- Supports the belt of a tiny conveyor between its rollers and joins the four side plates.
- Datum: midway between the roller axes, at their height. Pulley axis at x 37; idler axis at x -37, adjustable to -39.5.
- Belt: 18 mm wide, toothed inside. Tooth tips run 9.2 mm from the pulley's axis and 9.5 mm from the idler's. Nothing else guides its edges.
- Side plates: outer faces 36 mm apart. Their tongues reach in to x ±2.7, 9.9 mm high, with 13 mm heads between 5.55 and 8 mm in from the outer face. Their shoulders stand at x ±21.
- Each tongue has a vertical M2.5 thread at x ±10.5, 14.6 mm off centre. Each idler tongue has a sideways M5 cone-point screw at x -6, to push it outward.
- Payload 0.2 kg; a 100 N hand may lean on the idler.
- 200 a year.

The belt should rest on the bed, so the top lies 10 mm above the axes, over both tooth lines. The last 3 mm at each end fall away by 0.3 mm on a 15 mm radius, so that teeth land softly.

The block is 6061-T6, 42 mm long and 36 mm wide, with a T-slot milled along each side for the tongues. Underneath, a channel 18.4 mm wide guides the return run. Ribs 1 mm high deepen its walls, and its ends flare by 0.5 mm a side.

For the take-up, each slot's floor has a 90° conical seat at x -8.5, 2.5 mm beyond the screw's starting place. Driving the cone point in wedges the plate out until the two line up. The lock screws' holes at that end are drawn out to follow; those at the pulley end are round. Their head recesses leave 0.9 mm of wall at the bed's side.

A pocket of 36 x 11 mm from below saves about 16 g and leaves a 3 mm top.

The model, in CadQuery:

```python
"""Bed. Slider bed with a T-slot in each side and the belt's guide underneath; origin in its middle."""

import cadquery as cq

EDGE = 0.3  # broken edges and lead-ins
BED_L, BED_W, BED_H = 42, 36, 20
RUN_ON_L, RUN_ON_R = 3, 15  # the top rounds off over two pitches at each end, so that the belt's teeth land softly
BELT_W, GUIDE_PLAY = 18, 0.4  # the return run is guided at its edges
GUIDE_W, GUIDE_RELIEF = BELT_W + GUIDE_PLAY, 1.2  # channel in the underside, 0.45 clear of the belt's teeth
RIB_W, RIB_H, GUIDE_MOUTH = 2, 1, 0.5  # its walls reach past the belt's back
SLOT_H, SLOT_LIP = 10, 5.5  # mouth of the T-slot in each side
SLOT_HEAD_H, SLOT_DEPTH = 13.4, 8.1  # its undercut
POCKET_L, POCKET_W, POCKET_DEPTH, POCKET_R = 36, 11, 17, 3.5  # in the underside
TAKE_UP = 2.5  # travel of the idler
RAMP_D = 7  # 90 degree seats of the take-up screws
LOCK_M = 2.5
LOCK_INSET = 3.4
LOCK_HOLE, LOCK_SINK_D, LOCK_SINK = 2.9, 5, 2.7
SHOULDER_X = 16
MOUNT_X = (22, 31)
LOCK_X = sum(MOUNT_X) / 2
RAMP_X = BED_L / 2 + SHOULDER_X - MOUNT_X[1] + TAKE_UP  # from the bed's middle toward the idler
LOCK_BED_X = BED_L / 2 + SHOULDER_X - LOCK_X
LOCK_TRAVEL = TAKE_UP - (LOCK_HOLE - LOCK_M) / 2  # between the centres of a take-up slot

GUIDE_WALL = [
    (-BED_L / 2, -GUIDE_W / 2 - GUIDE_MOUTH), (RUN_ON_L - BED_L / 2, -GUIDE_W / 2),
    (BED_L / 2 - RUN_ON_L, -GUIDE_W / 2), (BED_L / 2, -GUIDE_W / 2 - GUIDE_MOUTH)]

bed = cq.Workplane("XY").box(BED_L, BED_W, BED_H)
for side in (-1, 1):
    mouth = cq.Workplane("XY").box(BED_L, SLOT_LIP, SLOT_H).translate((0, side * (BED_W - SLOT_LIP) / 2, 0))
    head = (
        cq.Workplane("XY")
        .box(BED_L, SLOT_DEPTH - SLOT_LIP, SLOT_HEAD_H)
        .translate((0, side * (BED_W - SLOT_LIP - SLOT_DEPTH) / 2, 0))
    )
    bed = bed.cut(mouth.union(head))
bed = (
    bed.faces("<X or >X")
    .edges(cq.selectors.BoxSelector(
        (-BED_L, EDGE - BED_W / 2, -SLOT_HEAD_H / 2 - EDGE),
        (BED_L, BED_W / 2 - EDGE, SLOT_HEAD_H / 2 + EDGE)))
    .chamfer(EDGE)  # the slots' mouths
)

run_on_plane = cq.Workplane("XZ", origin=(BED_L / 2 - RUN_ON_L, 0, BED_H / 2 - RUN_ON_R))
run_on = (
    run_on_plane.moveTo(0, RUN_ON_R - 2)
    .rect(2 * RUN_ON_L, 3, centered=False)
    .extrude(BED_W, both=True)
    .cut(run_on_plane.circle(RUN_ON_R).extrude(BED_W, both=True))
)
bed = bed.cut(run_on).cut(run_on.mirror("YZ"))

underside = cq.Workplane("XY", origin=(0, 0, -BED_H / 2))
bed = bed.union(underside.rect(BED_L, GUIDE_W + 2 * RIB_W).extrude(-RIB_H))
bed = bed.cut(
    cq.Workplane("XY", origin=(0, 0, GUIDE_RELIEF - BED_H / 2))
    .polyline(GUIDE_WALL + [(-x, -y) for x, y in GUIDE_WALL])
    .close()
    .extrude(-GUIDE_RELIEF - RIB_H)
)
bed = bed.cut(underside.rect(POCKET_L, POCKET_W).extrude(POCKET_DEPTH).edges("|Z").fillet(POCKET_R))

for d, depth in ((LOCK_SINK_D, LOCK_SINK), (LOCK_HOLE, BED_H / 2)):
    for y in (LOCK_INSET - BED_W / 2, BED_W / 2 - LOCK_INSET):
        bed = bed.cut(underside.pushPoints([(LOCK_BED_X, y)]).circle(d / 2).extrude(depth))
        bed = bed.cut(
            underside.pushPoints([(-LOCK_BED_X - LOCK_TRAVEL / 2, y)])
            .slot2D(LOCK_TRAVEL + d, d)
            .extrude(depth)
        )

for side in (-1, 1):
    ramp = cq.Solid.makeCone(
        RAMP_D / 2, 0, RAMP_D / 2,
        cq.Vector(-RAMP_X, side * (BED_W / 2 - SLOT_DEPTH), 0), cq.Vector(0, -side, 0))
    bed = bed.cut(cq.Workplane(obj=ramp))

result = bed
```
